A spraying drone keeps its flight electronics on a small deck above the power wiring, under a removable lid. This deck is the part wanted.

1. It carries a flight controller of 70 × 54 mm at its centre and three modules of up to 38 × 30 mm, centred 72 mm out at 0°, 180° and 240°. All are held by foam tape and weigh 175 g together.
2. It stands on three M3 standoffs at radius 94, at 30°, 150° and 270°.
3. Leads up to 3 mm thick come up from below between 58 and 80 mm from the centre, at 30° and every 60° from there.
4. It lifts out, loaded, through a round opening of 236 mm.
5. It lies above 50 V wiring and should not conduct.
6. Yearly need: 200.

Foam tape needs a flat, continuous surface, and 175 g is a light load, so a plain disc will do. Phenolic laminate insulates it from the wiring below and weighs about half as much as aluminium of the same thickness. At 2 mm it is routed in one pass round the outline, with no tool to pay off.

The disc is 200 mm across. That reaches past the outer ends of the modules at 91 mm and leaves 18 mm all round in the lid opening. Six radial slots, 30 × 12 mm and centred at radius 68, open the deck from 53 to 83 mm, so each lead comes up beside the unit it serves. They lie between the modules and take nothing from the taped areas. Three 3.4 mm holes take the standoff screws.

The part in CadQuery (millimetres):

```python
"""Cover plate."""

from math import cos, radians, sin
import cadquery as cq

SIDE_ANGLES = range(30, 360, 60)  # directions of the slots for the leads
CLEAR = {3: 3.4, 4: 4.5, 5: 5.5, 6: 6.6}  # clearance holes
DECK_D = 200
DECK_T = 2
DECK_POST_R = 94
DECK_POST_ANGLES = (30, 150, 270)
DECK_SLOT_R, DECK_SLOT = 68, (30, 12)


def polar(r, angle, offset=0):
    a = radians(angle)
    return r * cos(a) - offset * sin(a), r * sin(a) + offset * cos(a)


DECK_BOLTS = [polar(DECK_POST_R, a) for a in DECK_POST_ANGLES]

plate = (
    cq.Workplane("XY")
    .circle(DECK_D / 2)
    .extrude(DECK_T)
    .faces(">Z")
    .workplane(origin=(0, 0, DECK_T))
    .polarArray(DECK_SLOT_R, SIDE_ANGLES[0], 360, len(SIDE_ANGLES))
    .slot2D(*DECK_SLOT)
    .cutThruAll()
    .pushPoints(DECK_BOLTS)
    .hole(CLEAR[3])
)

result = plate
```
